This tub collects the dust in a floor robot: at least 300 ml ahead of its filters, weighing up to 0.2 kg. The owner lifts it by its cover, looks whether it is full, and rinses it.

Sizes are in mm from the robot's centre (x left, y rearward) and the floor. The well is 166 wide, from y 7.8 to 76.4, with ribs to stand on at 17.5. Air enters through a 54 x 14 port at height 39, from a face at y 8.2, and leaves through a 44 x 12 port at height 29, to a face at y 75.5. Both faces lean 3°, closing downward, and carry 3 mm foam to be squeezed to 2.2. A rubber flap, 60 x 26 and 0.5 thick, hangs inside over the inlet, glued to the wall above it, and keeps the dust in when the tub is lifted out. The cover's underside is at 71.8, with a 2 mm foam ring. Its 14 mm latches catch at x ±80.6, y 42.1, height 61.5. An 8 mm filter with 3 mm foam ahead stands at the rear. A stop at x -78.4, y 21.2 blocks a keyed bin that is turned round. 50,000 a year.

The owner must see the dust and may drop the tub, so it is moulded in clear PC, 2.2 mm thick. All four walls lean by 3°. This matches the faces at the ports: the tub wedges between the seals, and after 0.8 / tan 3° = 15 mm of lift they no longer touch it. The same lean frees the tub from its mould, and only the two ports need slides.

Ahead of the filters there is about 147 x 45 x 52 mm = 344 ml, which leaves 44 ml for whatever hangs from the cover. Upright guides hold the filters. The inner rear ones are only 5 mm high, so air can cross behind the filter to the outlet.

A narrow bead on the rim squeezes the cover's foam from 2 to 1.4 mm. A bridge on each end takes a latch. A thin rib near the rear of one end is the key that meets the well's stop when the tub is turned round.

In sharp corners PC is apt to crack when the tub is dropped, so the guides, bridges and key meet the walls and floor with a radius of 0.5 mm. The corners inside the bridges have it too. Beside the filter, only foam touches these radii.

The part in build123d (millimetres):

```python
"""Bin."""

import math
from build123d import *

DRAFT = 0.6
COVE = 1  # default radius of a rounded corner; both calls below give their own
ROOT_R = 0.5  # radius at the roots of guides, bridges and key, since PC cracks from sharp corners
CUT = Mode.SUBTRACT
LEDGE_GAP = 0.2
BIN_LEAN, BIN_Z, BIN_TOP, BIN_T = 3, 17.5, 71.8, 2.2
BIN = (-77, 77, 8.7, 75.5)
BIN_CATCH_Z = 61.5
BIN_KEY_Y = 63
LATCH_X = BIN[1] + 3.6
LATCH_W = 14
THIN_SEAL_T, THIN_SEAL_GAP = 2, 1.4  # thickness of the cover's foam ring, free and squeezed by the bead on the rim
BIN_RIM, BIN_MIDDLE = BIN_TOP - THIN_SEAL_T - 0.1, (BIN[2] + BIN[3]) / 2
INLET, OUTLET = (54, 14, 39), (44, 12, 29)  # width, height, middle
FILTER_Y, FILTER_T, PREFILTER_T = 60.5, 8, 3


def slope(degrees):
    return math.tan(math.radians(degrees))


def bin_face(z, rear=False, gap=0):
    """The y of the bin's front or rear at height z, or of a face that stands gap away from it."""
    inward = (BIN_TOP - z) * slope(BIN_LEAN) - gap
    return BIN[3] - inward if rear else BIN[2] + inward


def rectangle(x0, x1, y0, y1, r=0, grow=0):
    with BuildSketch() as sketch:
        with Locations(((x0 + x1) / 2, (y0 + y1) / 2)):
            Rectangle(abs(x1 - x0) + 2 * grow, abs(y1 - y0) + 2 * grow)
        if r:
            fillet(sketch.vertices(), r)
    return sketch.sketch


def prism(sketch, z0, z1, draft=DRAFT):
    """The sketch stands at z0 and runs to z1. It narrows on the way by the draft, or widens if that is negative."""
    [face] = sketch.faces()
    solid = Solid.extrude(Pos(0, 0, z0) * face, (0, 0, z1 - z0))
    walls = [f for f in solid.faces() if abs(f.normal_at().Z) < 0.5]
    return solid.draft(walls, Plane((0, 0, z0), z_dir=(0, 0, z1 - z0)), draft) if draft else solid


def along(sketch, y0, y1):
    """A sketch (x, z) drawn out along y."""
    return Plane.XZ.location * prism(sketch, -y1, -y0, 0)


def pad(sketches, z0, z1, draft=DRAFT, mode=Mode.ADD):
    add([prism(s, z0, z1, draft) for s in (sketches if isinstance(sketches, list) else [sketches])], mode=mode)


def pocket(sketches, z0, z1, draft=DRAFT):
    pad(sketches, z0, z1, draft, CUT)


def cove(*points, r=COVE):
    """Rounds the corners that run nearest to these points."""
    fillet([edges().sort_by_distance(p)[0] for p in points], r)


def bead(outer, inner, z0, z1, draft):
    """A ridge between two outlines, which narrows from z0 to z1."""
    return prism(outer, z0, z1, draft) - prism(inner, z0, z1, -draft)


def hook_places(hooks):
    return [Location((x, y, 0), (0, 0, turn)) for x, y, turn in hooks]


def port(size, y0, y1):
    width, height, z = size
    return along(rectangle(-width / 2, width / 2, z - height / 2, z + height / 2, 3), y0, y1)


def bin_body(inset, z):
    return prism(rectangle(*BIN, 6 - inset, -inset), BIN_TOP, z, BIN_LEAN)


def bin_shell(floor):
    with BuildPart() as shell:
        add(bin_body(0, BIN_Z) - bin_body(BIN_T, floor))
        cove((0, bin_face(floor, gap=-BIN_T), floor), r=0.9)
        cove((0, bin_face(BIN_Z), BIN_Z), r=2.5)
    return shell.part


def bin_latches():
    return hook_places([(s * LATCH_X, BIN_MIDDLE, 90 * s) for s in (1, -1)])


floor, rear = BIN_Z + BIN_T, FILTER_Y + FILTER_T + 0.1
with BuildPart() as tub:
    # guides for the filters
    pad([rectangle(s * (BIN[1] - 8), s * (BIN[1] + 2), FILTER_Y - PREFILTER_T - 2.5, FILTER_Y - PREFILTER_T) for s in (1, -1)], floor - 0.5, BIN_TOP - 4)
    for x, top in ((62, BIN_TOP - 4), (30, floor + 5)):  # the inner ones are low, and let the air across to the outlet
        pad([rectangle(s * x - 1.25, s * x + 1.25, rear, BIN[3] + 2) for s in (1, -1)], floor - 0.5, top)
    add(bin_body(BIN_T / 2, BIN_Z), mode=Mode.INTERSECT)
    # a bridge for each of the cover's latches, and the key that lets the bin into its well one way only
    pad([rectangle(s * (BIN[1] - 1.5), s * (LATCH_X + 1.9), BIN_MIDDLE - LATCH_W / 2 - 2, BIN_MIDDLE + LATCH_W / 2 + 2) for s in (1, -1)], BIN_RIM, BIN_CATCH_Z)
    pocket([p * rectangle(-LATCH_W / 2 - 0.4, LATCH_W / 2 + 0.4, -LEDGE_GAP, 6, ROOT_R) for p in bin_latches()], BIN_CATCH_Z, BIN_TOP)
    pad(rectangle(BIN[1] - 1.9, LATCH_X + 1.9, BIN_KEY_Y - 0.9, BIN_KEY_Y + 0.9), BIN_RIM, 45)
    fittings, shell = tub.part, bin_shell(floor)
    add(shell)
    pocket(rectangle(*BIN, 0, 3), BIN_RIM, BIN_TOP + 1, 0)
    # rounds each edge along which a guide, a bridge or the key meets the shell
    fillet([e for e in edges() if max(s.distance_to(e @ 0.5) for s in (fittings, shell)) < 0.01], ROOT_R)
    add(bead(rectangle(*BIN, 5.4, -0.6), rectangle(*BIN, 4.2, -1.8), BIN_RIM, BIN_TOP - THIN_SEAL_GAP, 15))
    add([port(INLET, 5, 14), port(OUTLET, rear + 1, 78)], mode=CUT)

result = tub.part
```
